- Middle piece of a short towing link, between a hitch rod and a pivot boss, welded to both.
- Datum: the hitch axis, with distances along the link.
- The rod's shoulder, 24 mm across, ends at 89 mm. A spigot 20.6 mm across and 15 long goes on from there into this part.
- The boss is an upright steel tube, 32 mm outside and 30 high, centred at 188 mm.
- Load: a 340 N pull along the link, with up to 44 N m of bending in the vertical plane.
- Used close to the floor, in dust and damp; plated after welding.
- 100 a year.

Bending decides the section. Square tube of 25 × 25 × 2 has a modulus of about 1,230 mm³, so 44 N m gives 36 MPa, and the 340 N pull adds only 2. That is far below S235's yield and leaves room for the welds' weakening.

The 21 mm inside slips over the rod's spigot with 0.4 mm of play, which lines the two up for welding. The 25 mm height leaves 2.5 mm of the boss free above and below for the weld.

The tube is sawn at 89 and 178 mm. The far end is then milled to the boss's 16 mm radius. At the tube's sides the curve runs out exactly at 178, and at the middle it reaches 172, so the whole end touches the boss and the weld bridges no gap.

Without holes, and welded all round at both ends, the tube is a closed chamber. Acid that creeps in through a pore in a weld stays there and rusts it from within, and in a hot zinc bath trapped damp can burst it. So two 6 mm holes are drilled through the middle of its underside, at 110 and 165 mm, clear of the spigot and the boss. They let air and bath through, and later drain water. That size is enough for electroplating; hot-dip galvanising would want about 10 mm. The bending stress beside them rises to about 43 MPa, or some 130 at their edges, still below yield.

The part in build123d (millimetres):

```python
"""Link tube."""

from build123d import *

LINK_L = 188
ROD_L = 85
TUBE, TUBE_WALL, TUBE_R = 25, 2, 3
BOSS_D = 32
TUBE_START = ROD_L + 4


def square_tube(start, size=TUBE, wall=TUBE_WALL, r=TUBE_R):
    with BuildSketch(Plane.YZ.offset(start)) as section:
        RectangleRounded(size, size, r)
        RectangleRounded(size - 2 * wall, size - 2 * wall, r - wall, mode=Mode.SUBTRACT)
    return section.sketch


COPE = 10  # the tube is sawn off this far before the boss's axis, then milled to the boss's radius
VENT_D, VENTS = 6, (110, 165)  # holes in the underside, for the plating and for draining

with BuildPart() as tube:
    extrude(square_tube(TUBE_START), LINK_L - COPE - TUBE_START)
    with Locations((LINK_L, 0, 0)):
        Cylinder(BOSS_D / 2, TUBE, mode=Mode.SUBTRACT)
    with Locations(*[(x, 0, -TUBE / 2) for x in VENTS]):
        Cylinder(VENT_D / 2, 3 * TUBE_WALL, mode=Mode.SUBTRACT)

result = tube.part
```
